We need the straight strut of a drone's landing leg, 120 a year. At the top it is bonded over a spigot and butts against a shoulder 36 mm from the leg's pivot; at the bottom it is bonded into a socket whose floor lies 328 mm further down. Spigot and socket will be made to suit your section. An M3 cross bolt backs up each bond, 16 mm below the shoulder and 14 mm above the socket's floor. Both bolts lie in the plane of the leg's lean.

In use the leg leans 15° from vertical, and a hard landing pushes straight up with 130 N at the foot, 376 mm from the pivot. The socket also carries a skid that runs fore and aft, and the same 130 N may come on one end of it instead, 218 mm from the leg. Keep it light. Carbon tube is out, as we can't cut it.

Round drawn tube needs only a saw and a drill jig. I take 6061-T6, 25 mm across with a 1 mm wall, 328 mm long, which weighs 67 g.

The lean turns the 130 N into 34 N across the leg. The upper bolt hole is the weak place, 324 mm from the foot: 10.9 N m on 361 mm³ gives 30 MPa. Even three times that at the hole's edge is far below yield.

A landing on the skid's end is harder. 130 N at 218 mm is 28.3 N m, of which 27.4 N m bends the leg fore and aft and 7.3 N m twists it. The bolt holes lie to the sides of that bending, so the tube has its full 435 mm³ and sees 63 MPa, or 70 MPa together with the lean's 30. At the hole's edge, three times the 38 MPa of bending there and four times the 8.4 MPa of twist make about 150 MPa, against a yield of 240 MPa. It holds.

A 20 mm tube would bear the landing at the foot, but not surely the one on the skid's end: at its hole's edge, three times 67 MPa of bending and four times 13.6 MPa of twist make about 255 MPa, which is past yield. It also bends twice as far. With 25 mm the strut gives only about 1 mm in a hard landing at the foot, and lets the skid's end rise some 6 mm in one that comes there, for some 14 g more.

The cross holes are 3.2 mm, drilled through both walls at 14 and 312 mm from the lower end.

The part in FreeCAD (millimetres):

```python
"""Leg."""

import FreeCAD as App
import Part
from FreeCAD import Vector

CLEAR_M3 = 3.2
LEG_D = 25
TUBE_WALL = 1
SPIGOT_BOLT = 16
LEG_TUBE, TEE_BOLT = 328, 14
LEG_BOLTS = (TEE_BOLT, LEG_TUBE - SPIGOT_BOLT)  # cross bolts, which hold each joint while its bond sets and back it up
d = LEG_D
wall = TUBE_WALL
length = LEG_TUBE
cross_holes = LEG_BOLTS

cut_length = Part.makeCylinder(d / 2, length)
cut_length = cut_length.cut(Part.makeCylinder(d / 2 - wall, length + 2, Vector(0, 0, -1)))
for z in cross_holes:
    hole = Part.makeCylinder(CLEAR_M3 / 2, 2 * d, Vector(-d, 0, z), Vector(1, 0, 0))
    cut_length = cut_length.cut(hole)

result = cut_length
Part.show(result)
```
